- This is the moving table of an XY nanopositioning stage. It carries 10 N, about 1 kg, and must survive a hand leaning on a corner with 100 N.
- Datum: centre of the underside, in mm. Outline: the stage's 75 mm square. The top may lie up to 5.6 above the datum.
- Payload, on top: eight M2.5 screws at the corners and mid-sides of a 50 mm square, entering up to 3.5. A longer screw must not reach the mechanism.
- Frame below: M2 screws entering 3.1 at (0, -34), (30.5, -34), (32, 11), (-31, 23), (-31, -12); 2 mm dowels at (34, -32.5), (34, -22.5).
- A 2 mm pin on another moving part rises 2.6 above the datum at (22.5, -7.5). It must be stopped 0.2 off centre.
- M3 cap screws, heads 5.5 across, pass down at (-33, -33), (-10, 33), (33, -10).
- Light path: 40 across, centred.
- Isopropanol wiping; 300 a year.

Thread depth settles this plate. A payload screw enters 3.5 mm, so the thread is 4.3 mm deep and its drill goes 5 mm. At 5.6 mm thick, 0.6 mm of metal is left below, and an overlong screw bottoms before it reaches the mechanism. The M2 holes from below have the same depths for their 3.1 mm of screw. Both kinds are finished with a flat-bottomed drill: a plain 118° point would add 0.6 mm to the payload holes and break through the underside.

I mill it from 6061, which keeps the moving mass low, and anodise it black for wear and stray light. Outline and holes are cut from the underside. The plate is then turned over, faced to thickness and tapped for the payload.

The stop hole is 2.4 mm across, so a 2 mm pin has 0.2 mm each way. It is 3.2 mm deep, which leaves 0.6 mm over the pin's end. Three 6.5 mm holes pass the M3 heads with 0.5 mm all round. The dowel holes are reamed to 2.02 mm, a slip fit with room for retaining compound.

CAD program (CadQuery, mm):

```python
"""Top plate."""

import cadquery as cq

SIDE = 75
CORNER = 3
APERTURE = 40
PLATE = 5.6  # thickness
PAYLOAD_PITCH = 25
PAYLOAD_HOLES = [(i * PAYLOAD_PITCH, j * PAYLOAD_PITCH) for i in (-1, 0, 1) for j in (-1, 0, 1) if i or j]
MOUNTS = [(-33, -33), (-10, 33), (33, -10)]
ACCESS_D = 6.5
DOWELS = [(34, -32.5), (34, -22.5)]
PIN_HOLE_D = 2.02  # reamed for ISO 8734 pins: a slip fit, with room for retaining compound
THREAD = 2.5
THREAD_CORE = 2.05
SMALL_THREAD = 2
SMALL_CORE = 1.6
BLIND_THREAD, BLIND_DRILL = 4.3, 5
FRAME_SCREWS = [(0, -34), (30.5, -34), (32, 11), (-31, 23), (-31, -12)]
STOP_PIN = (22.5, -7.5)
STOP_HOLE_D = 2.4
STOP_HOLE_DEPTH = 3.2

top = cq.Workplane("XY", origin=(0, 0, PLATE))
bottom = cq.Workplane("XY")

plate = cq.Workplane("XY").rect(SIDE, SIDE).extrude(PLATE).edges("|Z").chamfer(CORNER)
plate = plate.copyWorkplane(top).pushPoints([(0, 0)]).hole(APERTURE)
for places, d in [(MOUNTS, ACCESS_D), (DOWELS, PIN_HOLE_D)]:
    plate = plate.copyWorkplane(top).pushPoints(places).hole(d)

# payload face: eight ISO metric M2.5 threads on a 50 mm square; screws may go 3.5 deep,
# and the holes are blind, so that a longer one can't reach the mechanism
plate = (
    plate.copyWorkplane(top)
    .pushPoints(PAYLOAD_HOLES)
    .cboreHole(THREAD_CORE, THREAD, BLIND_THREAD, BLIND_DRILL)
)

# blind holes from below
for places, d, depth in [
    (FRAME_SCREWS, SMALL_CORE, BLIND_DRILL),
    (FRAME_SCREWS, SMALL_THREAD, BLIND_THREAD),
    ([STOP_PIN], STOP_HOLE_D, STOP_HOLE_DEPTH),
]:
    plate = plate.copyWorkplane(bottom).pushPoints(places).circle(d / 2).cutBlind(depth)

result = plate
```
